The encoder lead of a servo motor comes out through the top of the rear cover and has to run forward, past an obstacle. The hood over that hole guides it and takes its pull.

Origin at the hole's centre on the flat seat; x to the rear, y across, z up.
- Wire hole 8.5 across. M2.5 threads, 6 deep, at x = 5.7, y = ±5.7, for 10 mm screws.
- Straight ahead, from x = -36.5, stands a block 22 wide and 11 high. The lead must miss it on the +y side.
- Lead 4.7 across, its middle at z = 5.7, with a crimped ferrule 6.8 across and 3.5 long. A pull of 60 N must end in the hood.
- A rubber grommet fills the foot, 1.6 thick, with an arched collar 8 wide at the outlet.
- The flat ends at x = 9.3; height up to 15.
- 95 °C, 20,000 a year.

The outlet's direction shapes this hood. A lead that left straight forward would meet the block, so the outlet face is turned by 40° toward +y. At the block the lead is then about 30 mm off the middle, against the block's 11 mm.

The rest is a shell of 17 x 17 x 11 mm with 1.5 mm walls, moulded in PA6-GF30 V0, which stays stiff at 95 °C. It draws at 1° and parts on its foot. The doorway in the slanted face is open below, so the mould needs no slide; at 7.6 mm it squeezes the grommet's collar.

A rib behind the doorway has a 4.9 mm slot, which lets the 4.7 mm lead drop in from below and stops the 6.8 mm ferrule. The pull goes from there through the walls to the two screws. They stand on ledges 5 mm high at the rear corners, which leaves 5 mm of each screw in its thread.

The model, in FreeCAD:

```python
"""Encoder hood."""

import math
import FreeCAD as App
import Part
from FreeCAD import Vector

DRAFT = 1
CLEAR = {2: 2.4, 2.5: 2.9, 3: 3.4}
HOOD_WALL = 1.5
LEDGE_H = 5
LEDGE_R = 2.8
SIGNAL_HOOD = (-8.5, 8.5, 17, 11)
SIGNAL_SCREWS = ((5.7, -5.7), (5.7, 5.7))
SIGNAL_TURN = -40
SIGNAL_FACE = 6.8
EXIT_H = 5.7
GROMMET_W = 8
DOOR_FLARE = 0.15
GROMMET_FIT = 0.2  # a side, in the wire hole and all round in the hood
PAD_T = 1.6
FORK_T = 1.2
FORK_W = 10.4
FORK_SLOT = 4.9
ANCHOR_AT = HOOD_WALL + FORK_T  # behind the hood's face


def lean(depth, angle=DRAFT):
    return depth * math.tan(math.radians(angle))


def rounded(centres, radius, z):
    """A convex outline with round corners, from their centres (counterclockwise)."""
    points = [Vector(x, y, z) for x, y in centres]
    edges = []
    for i, point in enumerate(points):
        before = point - points[i - 1]
        following = points[(i + 1) % len(points)]
        after = following - point
        n1 = Vector(before.y, -before.x, 0).normalize()
        n2 = Vector(after.y, -after.x, 0).normalize()
        middle = (n1 + n2).normalize()
        edges.append(Part.Arc(point + n1 * radius, point + middle * radius, point + n2 * radius).toShape())
        edges.append(Part.LineSegment(point + n2 * radius, following + n2 * radius).toShape())
    return Part.Wire(edges)


def ledges(screws, radius, z, depth):
    """The corners of a hood that are cut down for its screws."""
    cuts = []
    for x, y in screws:
        cx, cy = x + 5, y + math.copysign(5, y)
        centres = [(cx - 5, cy - 5), (cx + 5, cy - 5), (cx + 5, cy + 5), (cx - 5, cy + 5)]
        low = rounded(centres, radius - lean(depth), z - depth)
        high = rounded(centres, radius, z)
        cuts.append(Part.makeLoft([low, high], True, True))
    return cuts


def arch(x, width):
    """An opening round the lead that is open below, with draft."""
    radius = width / 2
    points = [
        Vector(x, -radius, EXIT_H),
        Vector(x, -radius - DOOR_FLARE, 0),
        Vector(x, radius + DOOR_FLARE, 0),
        Vector(x, radius, EXIT_H),
    ]
    edges = [Part.LineSegment(a, b).toShape() for a, b in zip(points, points[1:])]
    edges.append(Part.Arc(points[3], Vector(x, 0, EXIT_H + radius), points[0]).toShape())
    return Part.Face(Part.Wire(edges))


def doorway(face):
    """The hood's wall is tight on the grommet here."""
    opening = arch(HOOD_WALL + GROMMET_FIT - face, GROMMET_W - 2 * GROMMET_FIT)
    return opening.extrude(Vector(-2 * HOOD_WALL, 0, 0))


def fork(face, height):
    """A slotted rib behind the doorway. The ferrule on the lead bears on it, and so the hood's screws take a pull"""
    x2 = ANCHOR_AT - face - lean(height, 0.6)
    x1 = x2 - FORK_T - HOOD_WALL / 2
    y = FORK_W / 2
    top = height - HOOD_WALL / 2
    outlines = []
    for z, grow in ((PAD_T, 0), (top, lean(top - PAD_T, 0.6))):
        corners = [
            Vector(x1 - grow, -y - grow, z),
            Vector(x2 + grow, -y - grow, z),
            Vector(x2 + grow, y + grow, z),
            Vector(x1 - grow, y + grow, z),
        ]
        outlines.append(Part.makePolygon(corners + corners[:1]))
    rib = Part.makeLoft(outlines, True, True)
    return rib.cut(arch(-face, FORK_SLOT).extrude(Vector(2 * ANCHOR_AT, 0, 0)))


def encoder_hood_body(wall=0.0):
    """The encoder hood's outside, or with a wall the room in it. The lead leaves by its slanted face."""
    front, rear, width, height = SIGNAL_HOOD
    radius = 1
    x = (rear - front) / 2 - wall - radius
    y = width / 2 - wall - radius
    slant = SIGNAL_FACE - wall - radius
    cos, sin = math.cos(math.radians(SIGNAL_TURN)), math.sin(math.radians(SIGNAL_TURN))
    centres = [
        (-x, -y),
        (x, -y),
        (x, y),
        ((-slant - y * sin) / cos, y),
        (-x, (x * cos - slant) / sin),
    ]
    top = height - wall
    body = Part.makeLoft([rounded(centres, radius, 0), rounded(centres, radius - lean(top), top)], True, True)
    if not wall:
        body = body.makeFillet(0.6, [e for e in body.Edges if e.CenterOfMass.z > top - 0.01])
    depth = height if wall else height - LEDGE_H
    return body.cut(ledges(SIGNAL_SCREWS, LEDGE_R + wall * 0.8, height, depth))


origin, up = Vector(0, 0, 0), Vector(0, 0, 1)

# The fork stays standing in the room
room = encoder_hood_body(HOOD_WALL).cut(fork(SIGNAL_FACE, SIGNAL_HOOD[3]).rotated(origin, up, SIGNAL_TURN))
hood = encoder_hood_body().cut(room)
hood = hood.cut(doorway(SIGNAL_FACE).rotated(origin, up, SIGNAL_TURN))
for x, y in SIGNAL_SCREWS:
    hood = hood.cut(Part.makeCylinder(CLEAR[2.5] / 2, SIGNAL_HOOD[3] + 2, Vector(x, y, -1)))

result = hood.removeSplitter()
Part.show(result)
```
